- This part joins shaft, magnet ring and propeller of a small flooded motor, 4,500 rpm in sea water.
- Datum: shaft axis; z = 0 is the face of the motor's polymer thrust flange (9.5 mm across), z toward the propeller, in mm.
- Shaft: 4 mm stainless, knurled to 4.08 from z 0.35 to its end at z 5.25, where it has a 0.3 mm chamfer, pressed in.
- Magnet ring: 23.6 inside, 26 outside, ends at z 2.25, bonded; it must run true.
- Propeller: a cup of 26.1 mm bore whose floor lies at z 5.25, with 0.7 mm radius in the corner. Two M2 screws at radius 7.5, opposite each other. Four 3.2 mm water holes at radius 6.5, 60° either side of each screw.
- Forward thrust of 18 N runs on the polymer flange; peak torque 0.18 N m.
- Needed: 18,000 a year.

Three things must share one axis, so this is a lathe part: 6061-T6 bar, with spigot and shaft bore cut in one chucking. The spigot is 23.55 mm, 0.05 mm under the ring's bore, and a step at z 2.25 stops the ring.

The disc is 5.1 mm thick. That gives the knurl 4.6 mm of grip. The torque goes from ring to propeller through the disc, so the press fit takes mainly the reverse thrust, at most 18 N. Its inner face starts 0.15 mm off the thrust flange and runs on it going ahead, so the part is hard anodised.

The outer rim is 26 mm, with a 0.6 mm chamfer that clears the radius in the propeller's cup. Four 3.2 mm holes continue the propeller's water ways. Their inner edges lie at radius 4.9, just outside the flange's 4.75, so they do not cut into the running face. The two screw holes go right through.

CAD program (FreeCAD, mm):

```python
"""Rotor bell. The face of the thrust flange, z = 0 in the brief, lies at z = 22.75 here; z runs toward the propeller in both."""

import FreeCAD as App
import Part
from FreeCAD import Vector

SHAFT_D = 4
ROTOR_D = 26
ROTOR_Z = (8.5, 25)
BELL_SPIGOT_D, BELL_Z, HUB_Z, HUB_SCREW_R = 23.6, (22.9, 28), (8.3, 30), 7.5
FLUSH_D, FLUSH_R, FLUSH_TURNS = 3.2, 6.5, (60, 120, 240, 300)
BELL_CHAMFER = 0.6
BELL_SPIGOT_PLAY = 0.05
SIDES = (1, -1)


def turned(*points):
    """A solid of revolution from (radius, height) corners."""
    corners = [Vector(r, 0, z) for r, z in points]
    profile = Part.Face(Part.makePolygon(corners + corners[:1]))
    return profile.revolve(Vector(0, 0, 0), Vector(0, 0, 1), 360)


def flush_holes():
    """Through rotor bell and hub: they let the air out of the motor, and the turning hub draws water through it."""
    hole = Part.makeCylinder(FLUSH_D / 2, HUB_Z[1] - BELL_Z[0], Vector(FLUSH_R, 0, BELL_Z[0]))
    return [hole.rotated(Vector(0, 0, 0), Vector(0, 0, 1), turn) for turn in FLUSH_TURNS]


spigot, r, (low, high) = (BELL_SPIGOT_D - BELL_SPIGOT_PLAY) / 2, ROTOR_D / 2, BELL_Z
bell = turned((SHAFT_D / 2, low), (spigot - 0.3, low), (spigot, low + 0.3), (spigot, ROTOR_Z[1]), (r, ROTOR_Z[1]), (r, high - BELL_CHAMFER), (r - BELL_CHAMFER, high), (SHAFT_D / 2, high))
screw_holes = [Part.makeCylinder(1, high - low, Vector(s * HUB_SCREW_R, 0, low)) for s in SIDES]
bell = bell.cut(screw_holes + flush_holes())

result = bell
Part.show(result)
```
